Background: a robot's front bumper is screwed to an upright rail of 2 mm steel, which is bent round the front in a U. The floor behind it lies too high to back it up. This part must do that.

Requirements, measured from the drive axle and the ground:
- The rail's inner face is 438.6 mm wide, with corners of R44.3, and lies 341.8 mm ahead of the axle. The bumper's ends are 147 mm ahead of it.
- The bumper's nuts reach up to 83.5 mm inside the rail; the floor's underside is at 140 mm.
- Two upright ribs, 25 mm either side of the middle, take the push rearward.
- Castor forks turn nearby, so only the outer 35 mm inside the rail is free.
- The robot can push with 475 N against an obstacle anywhere along the front.
- It joins a welded, coated steel frame. 200 a year.

The push is level, so the metal should lie level too. I use a flat U of 3 mm mild steel, laser cut and welded inside the rail with its underside at 85 mm, 1.5 mm above the nuts.

The U is 22 mm wide. The worst place is between a rib and the side, a span of 194 mm. Taken as simply supported, that gives 475 x 194/4 = 23 N m on a section of 3 x 22²/6 = 242 mm³, or 95 MPa. Mild steel yields at 235 MPa. The width also leaves 13 mm to the castors' limit.

Its outer edge follows the rail's inner face, corners included, and its legs run back as far as the bumper does. It needs no folds or holes.

The model, in OpenSCAD:

```openscad
// Rail stiffener. Backs the front safety edge all round, where the floor has stepped up and away from it.

$fn = 180;

// gauges of covers, frame walls and frame plates
SKIN = 1.2;
SHEET = 2;
PLATE = 3;
BODY_W = 450;
BODY_L = 695;
BODY_R = 50;
BUMPER_END_Y = 147;
COVER_GAP = 2.5;
FRAME_INSET = SKIN + COVER_GAP;
// inside the front rail, just over the safety edge's nuts
STIFFENER_W = 22;
STIFFENER_Z = 85;

// The body's whole plan, inset from its outside.
module outline(inset) {
    offset(r = BODY_R - inset)
        square([BODY_W - 2 * BODY_R, BODY_L - 2 * BODY_R], center = true);
}

// The body's plan ahead of y = -start, inset from the covers, as a U-shaped wall.
module plan(inset, start, thickness) {
    intersection() {
        difference() {
            outline(inset);
            outline(inset + thickness);
        }
        translate([-BODY_W, -start - BODY_L])
            square([2 * BODY_W, BODY_L]);
    }
}

translate([0, 0, STIFFENER_Z])
    linear_extrude(height = PLATE)
        plan(FRAME_INSET + SHEET, BUMPER_END_Y, STIFFENER_W);
```
